A small gearmotor drives a worm in a robot's steering head, and this plate mounts it and holds the worm's near bearing. The gearmotor's face is 22 mm across, with a 10 mm pilot 1.5 mm high and three M2 threads, 6 mm deep, on a 17 mm circle. The head offers a 30 mm square face with M2.5 threads at ±11.5 mm from the worm's axis. The bearing, 8 × 16 × 5, stands 1 mm out of that face, and a shim of about 0.5 mm lies between face and plate to set the play. The worm pushes on the bearing with up to 330 N. The unit must come off with its motor still attached. Eight plates are made a year.

Two sets of screws meet here from opposite sides. The motor's M2 screws go in from the worm side, before the unit is fitted, and their heads must sink clear of the bearing. Counterbores 4 mm deep with 2 mm of metal under the heads make the plate 6 mm thick. The M2.5 screws go in from the motor side, at the corners, where a driver passes the 22 mm motor.

I mill it from 6061 plate in two set-ups, 30 mm square to match the head.

A 10.05 mm hole centres the motor's pilot. Round it, a 16.1 mm recess, 0.5 mm deep, takes the part of the bearing that stands out beyond the shim. So the bearing itself lines the motor up with the worm. A deeper 11.6 mm relief keeps the turning inner ring off the plate. The 330 N thrust is only 83 N a screw.

CAD program (build123d, mm):

```python
"""Steering motor plate."""

from math import cos, radians, sin
from typing import NamedTuple
from build123d import *

CLEAR = {2: 2.4, 2.5: 2.9, 3: 3.4, 4: 4.5, 5: 5.5}
COUNTERBORE = {2: 4.3, 2.5: 5, 3: 6, 4: 7.5, 5: 9}
PLATE_SHIM_T = 0.5
BEARINGS = {"688": (8, 16, 5), "708": (8, 22, 7), "71900": (10, 22, 6), "6000": (10, 26, 8), "6902": (15, 28, 7), "6202": (15, 35, 11), "6805": (25, 37, 7),
            "6806": (30, 42, 7)}


class Holes(NamedTuple):
    """Like holes whose mouths lie in one plane; they go in against its normal."""
    plane: Plane
    spots: list
    d: float
    depth: float


class Gearmotor(NamedTuple):
    head_d: float
    head_l: float
    motor_d: float
    motor_l: float
    pilot_d: float
    shaft_d: float
    shaft_l: float
    screw: float
    screws: list
    key: tuple = ()
    brake_l: float = 0

    @property
    def end(self):
        return -self.head_l - self.motor_l - self.brake_l


def polar(r, angle):
    return r * cos(radians(angle)), r * sin(radians(angle))


def ring_of(d, count, first=0):
    return [polar(d / 2, first + 360 * k / count) for k in range(count)]


def corners(x, y):
    return [(x, y), (-x, y), (-x, -y), (x, -y)]


def above(z):
    return Plane.XY.offset(z)


def below(z):
    """Looking up: x stays, y is turned round."""
    return Plane((0, 0, z), (1, 0, 0), (0, 0, -1))


MOTOR_22 = Gearmotor(22, 18, 21, 35, 10, 4, 18, 2, ring_of(17, 3, 90))  # face of a 22 mm planetary head: pilot 10, three M2 on 17
PLATE = 30
PLATE_T = 6
PLATE_R = 3
PLATE_SCREWS = corners(11.5, 11.5)
BEARING_OUT = 1
STEER_RELIEF_D = 11.6


def drill(holes, lead=0):
    """Cuts plain holes in the part being built, with a lead-in at each mouth if one is asked for."""
    with Locations(holes.plane), Locations(*holes.spots):
        Cylinder(holes.d / 2, holes.depth, align=(Align.CENTER, Align.CENTER, Align.MAX), mode=Mode.SUBTRACT)
        if lead:
            Cone(holes.d / 2 - lead, holes.d / 2 + lead, 2 * lead, align=(Align.CENTER, Align.CENTER, Align.MAX), mode=Mode.SUBTRACT)


def plate_holes(thickness):
    """The four corner screws of a motor plate or cover, from its outer face at z = 0."""
    return Holes(below(0), PLATE_SCREWS, CLEAR[2.5], thickness), Holes(below(0), PLATE_SCREWS, COUNTERBORE[2.5], 2.7)


def motor_holes(motor, ring, relief):
    """From the inner face of a motor plate: pilot, recess for the bearing's outer ring, relief for its inner ring, and the gearhead's screws."""
    face, recess = above(PLATE_T), BEARING_OUT - PLATE_SHIM_T
    return (Holes(face, [(0, 0)], motor.pilot_d + 0.05, PLATE_T), Holes(face, [(0, 0)], BEARINGS[ring][1] + 0.1, recess),
            Holes(face, [(0, 0)], relief, recess + 0.4), Holes(face, motor.screws, CLEAR[motor.screw], PLATE_T),
            Holes(face, motor.screws, COUNTERBORE[motor.screw], 4))


STEER_PLATE_HOLES = motor_holes(MOTOR_22, "688", STEER_RELIEF_D)
thickness = PLATE_T
inner_holes = STEER_PLATE_HOLES

with BuildPart() as plate:
    with BuildSketch():
        RectangleRounded(PLATE, PLATE, PLATE_R)
    extrude(amount=thickness)
    for holes in (*plate_holes(thickness), *inner_holes):
        drill(holes)

result = plate.part
```
